- Fixed foot of a 160 kg welding arm. Datum: waist axis, z = 0 on the pedestal, +y rear.
- Pedestal: M12 screws at (±162, ±124) and (±124, ±162); 10 mm pins at (±165, 0), 11 mm high.
- Waist reducer: fixed face at z = 92, 160 mm across. Six M12 threads on a 120 mm circle open downward; an 8 mm pin clocks it at (0, −60).
- Above it turn the reducer's case, 186 mm across and down to z = 96, its 222 mm flange, with screw heads down to z = 122, a 256 mm boss, down to z = 148, and a 330 mm skirt, down to z = 176. With the axis at zero, a 3 mm mastering gauge passes through the skirt at (138, 0) into the base.
- A tube, 54 mm outside and 48 inside, stands on the axis from z = 78 and carries cables.
- An 18 mm stop pin at (0, 121) takes 12.5 kN sideways at z = 131 before it yields. In an overrun the turning dog bends it, with up to 27 kN at z = 124, and the base must hold.
- Cable sockets: a 152 × 96 mm plate at y = 214, centred at z = 92, with M4 at (±68, ±40).
- Tipping moment 1,500 N·m; spatter. 100 a year.

Foot, drum and connector box make one hollow body with cable room inside, so it is sand-cast in iron round one core and milled from three sides.

The drum is 290 mm across, with a wall of 10 to 14 mm. It surrounds the turning boss with about 5 mm of air, and its rim at z = 174 stops 2 mm under the skirt, which keeps spatter out.

A deck carries the reducer. It is 20 mm thick under the screws, which come from below, where a faced ring at z = 72 takes their heads. A 2 mm register centres the reducer and the pin only clocks it.

The stop pin sits 40 mm deep in a 44 mm boss that merges with the drum's wall, so the blow goes into the wall and not the deck alone. While the pin bends, it presses on the boss's mouth with about 300 MPa. Even soft grey iron bears twice that in compression, but the sides of the hole are pulled nearly as hard, and grey iron tears at 150 to 250 MPa. So the base must be poured in ductile iron of 400 MPa, which stretches there instead of cracking.

The foot is 36 mm high, with the screw heads sunk to z = 22. One pedestal pin meets a round hole and the other a slot, so small errors in their spacing don't matter.

CAD program (build123d, mm):

```python
"""Base."""

import functools
import math
from collections import namedtuple
from build123d import *

STOCK, DRAFT, LEAD = 2.5, 1.2, 0.8  # castings: machining stock, degrees of draft; lead-in of a seat
CLEAR = {3: 3.4, 4: 4.5, 5: 5.5, 6: 6.6, 8: 9, 10: 11, 12: 13.5}  # ISO 273 clearance holes
UP = (Align.CENTER, Align.CENTER, Align.MIN)


def top(x=0, y=0, z=0):
    return Plane((x, y, z), (1, 0, 0), (0, 0, 1))


def bottom(x=0, y=0, z=0):
    return Plane((x, y, z), (1, 0, 0), (0, 0, -1))


def back(x=0, y=0, z=0):
    return Plane((x, y, z), (-1, 0, 0), (0, 1, 0))


def polar(r, angle):
    return r * math.cos(math.radians(angle)), r * math.sin(math.radians(angle))


def bolt_circle(pcd, count, start=0):
    return [polar(pcd / 2, start + k * 360 / count) for k in range(count)]


def corners(x, y):
    return [(x, y), (-x, y), (-x, -y), (x, -y)]


def outline(points):
    """A sketch through corners (x, y) or (x, y, radius)."""
    turns = []
    for k, point in enumerate(points):
        before, here, after = (Vector(*p[:2]) for p in (points[k - 1], point, points[(k + 1) % len(points)]))
        u, v, radius = (before - here).normalized(), (after - here).normalized(), point[2] if len(point) > 2 else 0
        half = math.radians(u.get_angle(v)) / 2
        reach = radius / math.tan(half)
        turns.append((here + u * reach, here + (u + v).normalized() * (radius / math.sin(half) - radius) if radius else None, here + v * reach))
    with BuildSketch() as sketch:
        with BuildLine():
            for k, (start, middle, end) in enumerate(turns):
                if (start - turns[k - 1][2]).length > 1e-6:
                    Line(turns[k - 1][2], start)
                if middle is not None:
                    ThreePointArc(start, middle, end)
        make_face()
    face = sketch.sketch.face()
    return Sketch([face if face.normal_at().Z > 0 else -face])


def rounded(x0, y0, x1, y1, radius=0):
    return outline([(x0, y0, radius), (x1, y0, radius), (x1, y1, radius), (x0, y1, radius)])


def octagon(across, cut):
    a, b = across / 2, across / 2 - cut
    return outline([(a, -b), (a, b), (b, a), (-b, a), (-a, b), (-a, -b), (-b, -a), (b, -a)])


def pad(sketch, at, height, taper=0, mode=Mode.ADD):
    """Extrudes a sketch from a work plane; a negative height goes down."""
    face = (at * sketch).face()
    extrude(face if height > 0 else -face, abs(height), taper=taper, mode=mode)


def turned(points, at=Plane.XY, mode=Mode.ADD):
    """Revolves an outline of (radius, height) corners about a work plane's normal."""
    revolve(at.location * (Plane.XZ * outline(points)), Axis(at.origin, at.z_dir), mode=mode)


def drum(d, z0, z1, at=Plane.XY, points=((0, 0),), mode=Mode.ADD):
    with Locations(at.offset(z0)):
        with Locations(*points):
            Cylinder(d / 2, z1 - z0, align=UP, mode=mode)


def hollow(d, z0, z1, at=Plane.XY, points=((0, 0),)):
    drum(d, z0, z1, at, points, Mode.SUBTRACT)


Facing = namedtuple("Facing", "what at")
Bore = namedtuple("Bore", "what at d depth over lead", defaults=(0, 0))
Mouth = namedtuple("Mouth", "what at d lead", defaults=(LEAD,))  # the lead-in of a bore that is cut from its other end
Pocket = namedtuple("Pocket", "what at sketch depth over", defaults=(0,))
Holes = namedtuple("Holes", "what at points d depth kind head", defaults=("drill", None))  # kind: drill, tap, ream; head: counterbore (d, height)
Port = namedtuple("Port", "what at depth")  # a drilled way, tapped at its mouth for an M8 plug
Rim = namedtuple("Rim", "what at size slots", defaults=((),))  # the broken edge round the face on a work plane, or round the slots at these points of it
SHEET_EDGE = 0.3
PLATE_EDGE = 0.5
PORT_D, PORT_THREAD, MARK_D = 6.8, 14, 3
LIGHT_PRESS = 0.02
SLIDING = 0.03
Pin = namedtuple("Pin", "d length seat")  # seat: how deep it is pressed in
LINK_PIN = Pin(8, 20, 12)
FOOT_PIN = Pin(10, 24, 13)


def rim_wires(skin, rim):
    face = skin.filter_by(rim.at).filter_by(lambda face: abs(rim.at.to_local_coords(face.center()).Z) < 0.01).sort_by(SortBy.AREA)[-1]
    return [face.inner_wires().sort_by_distance(rim.at.from_local_coords(Vector(*point)))[0] for point in rim.slots] or [face.outer_wire()]


def machine(cuts):
    for cut in cuts:
        if isinstance(cut, Facing):
            split(bisect_by=cut.at, keep=Keep.BOTTOM)
        elif isinstance(cut, Rim):
            chamfer([edge for wire in rim_wires(faces(), cut) for edge in wire.edges()], cut.size)
        elif isinstance(cut, Pocket):
            pad(cut.sketch, cut.at.offset(-cut.depth), cut.depth + cut.over, mode=Mode.SUBTRACT)
        elif isinstance(cut, Holes):
            hollow(cut.d, -cut.depth, 0, cut.at, cut.points)
            if cut.head:
                hollow(cut.head[0], 0, cut.head[1], cut.at, cut.points)
        elif isinstance(cut, Port):
            hollow(PORT_D, -cut.depth, 0, cut.at)
            hollow(8, -PORT_THREAD, 0, cut.at)
        elif isinstance(cut, Mouth):
            turned([(0, -cut.lead), (cut.d / 2, -cut.lead), (cut.d / 2 + cut.lead, 0), (0, 0)], cut.at, Mode.SUBTRACT)
        elif cut.lead:
            r = cut.d / 2
            turned([(0, -cut.depth), (r, -cut.depth), (r, -cut.lead), (r + cut.lead, 0), (0, 0)], cut.at, Mode.SUBTRACT)
        else:
            hollow(cut.d, -cut.depth, cut.over, cut.at)


def zero_mark(at, depth=3):
    """One of the two holes, one on each link, that take the mastering gauge when an axis stands at its zero."""
    return Holes("zero mark", at, [(0, 0)], MARK_D, depth)


def pin_seats(face, points, pin, depth=None):
    return Holes("dowel pins", face, points, pin.d - LIGHT_PRESS, depth or pin.seat + 1, "ream")


def clocking_slot(pin, x):
    """A slot along x, for a pin that only clocks a piece which a spigot or another pin centres."""
    half = (pin.d + SLIDING) / 2
    return rounded(x - half - 1.5, -half, x + half + 1.5, half, half)


REGISTER = 2
WAIST_SEAT = 92
WAIST_CARRIER = 160
WAIST_PILOT = 188
WAIST_CARRIER_BOLTS = bolt_circle(120, 6)
WAIST_PIN_R = 60
FOOT_ACROSS, FOOT_CUT, FOOT_H, FOOT_BOLT_Z = 384, 62, 36, 22
FOOT_BOLTS, FOOT_HEAD_D = corners(162, 124) + corners(124, 162), 20
DRUM_D, DRUM_H, DRUM_WALL, DECK_LOW, DECK_TOP = 290, 174, 11, 72, WAIST_SEAT + REGISTER
BOX_HALF, BOX_END, BOX_H, PLATE_Z = 88, 214, 158, 92  # connector box
PLATE_BOLTS = corners(68, 40)
TUBE_D, TUBE_BORE, WAIST_TUBE_SEAT = 54, 48, 14
STOP_R, STOP_PIN, STOP_BOSS = 121, Pin(18, 89, 40), (44, 50)  # boss: diameter, underside
FOOT_PINS, WAIST_MARK_X, RAW_DECK = [(-165, 0), (165, 0)], 138, DECK_TOP + STOCK
SIDE_SLOT = (18, 8, 5, 80, 68)  # groove in each side of the foot but the rear: height, width, depth, cutter, half travel
PLATE_FACE = back(y=BOX_END, z=PLATE_Z)


def base_outside():
    r, lean = DRUM_D / 2, DRUM_H * math.tan(math.radians(DRAFT)) / 2
    with BuildPart() as base:
        pad(octagon(FOOT_ACROSS, FOOT_CUT), top(z=-STOCK), FOOT_H + STOCK, DRAFT)
        turned([(0, 0), (r + 14, 0), (r + 13, FOOT_H), (r + lean, FOOT_H, 9), (r - lean, DRUM_H + STOCK), (0, DRUM_H + STOCK)])
        pad(rounded(-BOX_HALF - 2, 60, BOX_HALF + 2, BOX_END + 2 * STOCK + 1, 8), top(z=-STOCK), BOX_H + STOCK, DRAFT)
    return base.part


@functools.cache
def base_casting():
    inner = DRUM_D / 2 - DRUM_WALL
    with BuildPart() as base:
        add(base_outside())
        turned([(0, DECK_TOP + STOCK), (inner - 3, DECK_TOP + STOCK), (inner - 1, DRUM_H + STOCK), (0, DRUM_H + STOCK)], mode=Mode.SUBTRACT)  # room of the reducer
        turned([(0, -STOCK), (inner + 2, -STOCK), (inner, DECK_LOW + 6, 10), (90, DECK_LOW + 6, 6), (82, DECK_LOW - STOCK), (TUBE_BORE / 2, DECK_LOW - STOCK), (TUBE_BORE / 2 - 1, DECK_TOP + STOCK), (0, DECK_TOP + STOCK)],
               mode=Mode.SUBTRACT)
        pad(rounded(12 - BOX_HALF, DRUM_D / 2 + 3, BOX_HALF - 12, BOX_END - 8, 8), top(z=-STOCK), BOX_H - 8, DRAFT, Mode.SUBTRACT)
        pad(rounded(-45, 100, 45, 170, 8), top(z=-STOCK), 58, DRAFT, Mode.SUBTRACT)  # way of the harness
        drum(STOP_BOSS[0], STOP_BOSS[1], RAW_DECK, points=[(0, STOP_R)])
    return base.part


BASE_PIN = pin_seats(top(z=WAIST_SEAT), [(0, -WAIST_PIN_R)], LINK_PIN)
BASE_CUTS = [
    Facing("foot", bottom()),
    Holes("locating hole", bottom(), FOOT_PINS[:1], FOOT_PIN.d + SLIDING, FOOT_PIN.length - FOOT_PIN.seat + 2, "ream"),
    Pocket("locating slot", bottom(), clocking_slot(FOOT_PIN, FOOT_PINS[1][0]), FOOT_PIN.length - FOOT_PIN.seat + 2),
    Bore("face under the carrier screws", bottom(z=DECK_LOW), 150, 0, 6),
    Facing("rim of the drum", top(z=DRUM_H)),
    Rim("edge of the drum", top(z=DRUM_H), PLATE_EDGE),
    Bore("deck", top(z=DECK_TOP), WAIST_PILOT + 12, 0, 5),
    Bore("register of the carrier", top(z=DECK_TOP), WAIST_CARRIER, REGISTER, lead=0.5),
    Bore("seat of the cable tube", top(z=WAIST_SEAT), TUBE_D, WAIST_TUBE_SEAT, lead=LEAD),
    Holes("carrier screws", top(z=WAIST_SEAT), WAIST_CARRIER_BOLTS, CLEAR[12], WAIST_SEAT - DECK_LOW),
    BASE_PIN,
    Holes("stop pin", top(z=RAW_DECK), [(0, STOP_R)], STOP_PIN.d, STOP_PIN.seat, "ream"),
    zero_mark(top(WAIST_MARK_X, 0, DRUM_H), 6),
    Holes("foot screws", bottom(), FOOT_BOLTS, CLEAR[12], FOOT_H),
    Holes("heads of the foot screws", top(z=FOOT_H), FOOT_BOLTS, FOOT_HEAD_D, FOOT_H - FOOT_BOLT_Z, "flat"),
    *[Mouth("head of a foot screw", top(x, y, FOOT_H), FOOT_HEAD_D, PLATE_EDGE) for x, y in FOOT_BOLTS],
    Facing("face of the connector box", PLATE_FACE),
    Rim("edge of the connector box", PLATE_FACE, PLATE_EDGE),
    Pocket("window", PLATE_FACE, rounded(-60, -32, 60, 32, 10), 13),
    Holes("plate screws", PLATE_FACE, PLATE_BOLTS, 4, 11, "tap"),
]
FOOT_CLAMPS = Holes("clamping holes", top(z=FOOT_H), corners(143, 143), CLEAR[6], FOOT_H + STOCK)
DRAINS = Holes("drains", top(z=DECK_TOP + STOCK), bolt_circle(216, 4, 45), CLEAR[6], DECK_TOP + STOCK - DECK_LOW)

height, width, depth, cutter, travel = SIDE_SLOT
with BuildPart() as base:
    add(base_casting())
    machine([FOOT_CLAMPS, DRAINS, *BASE_CUTS])
    machine([Mouth("clamping hole", top(x, y, FOOT_H), FOOT_CLAMPS.d, PLATE_EDGE) for x, y in FOOT_CLAMPS.points])
    with BuildSketch(Plane.XY.offset(height - width / 2)):
        with PolarLocations(FOOT_ACROSS / 2 - depth + cutter / 2, 3, start_angle=180, angular_range=270):
            SlotCenterToCenter(2 * travel, cutter, rotation=90)
    extrude(amount=width, mode=Mode.SUBTRACT)
    sides = [faces().sort_by_distance((*polar(FOOT_ACROSS / 2, angle), height + width))[0] for angle in (180, 270, 360)]
    chamfer([edge for side in sides for edge in side.inner_wires()[0].edges()], SHEET_EDGE)  # the grooves are deburred

result = base.part
```
